A hardened 2 mm pin, on which small gears turn, is held at its ends in glass-filled nylon housings. This part sits between pin and housing, in a 3.5 mm bore that is 1.5 mm deep from the housing's face and has a shoulder at the bottom. It takes up to about 100 N sideways, must hold the pin without play yet let it push in by hand from the gear side, and must keep the turning gear off the plastic. Three go into each product, so 90,000 are needed a year.

At 90,000 a year the part should drop complete from a bar lathe, so it is free-cutting brass, which also runs well against a gear's end face.

It is 1.6 mm long in a seat 1.5 mm deep, so 0.1 mm stands proud and the gear rubs on brass. The bore is reamed to the pin's own 2.0 mm for a push fit, with a chamfer on the gear side where the pin enters. The outside is knurled to bite into the nylon, 3.54 mm at its mean diameter, with a 0.3 mm lead-in at the end that goes in first.

Pressed straight into plastic over the same 1.5 mm depth, the pin would bear at 100 / (2 x 1.5) = 33 MPa. The bush spreads the load over 3.5 mm, though only over 1.2 mm of depth, since its lead-in bears nothing: 100 / (3.5 x 1.2) = 24 MPa.

The model, in build123d:

```python
"""Pin bush."""

import math
from build123d import *

PIN_D = 2.0
LEAD_IN = 0.3
LEAD_SLOPE = 0.1  # what the lead-in takes off the bush's radius
BUSH_D = 3.5
BUSH_L = 1.6
BUSH_KNURL = 0.04  # drawn at the knurl's mean diameter; its crests stand 0.2 further out


def slope(degrees):
    return math.tan(math.radians(degrees))


def bush_profile():
    bore, outside = PIN_D / 2, (BUSH_D + BUSH_KNURL) / 2
    return [(bore, 0), (outside - LEAD_SLOPE, 0), (outside, LEAD_IN), (outside, BUSH_L), (bore + LEAD_IN * slope(30), BUSH_L), (bore, BUSH_L - LEAD_IN)]


profile = bush_profile()

with BuildPart() as blank:
    with BuildSketch(Plane.XZ):
        Polygon(*profile, align=None)
    revolve(axis=Axis.Z)

result = blank.part
```
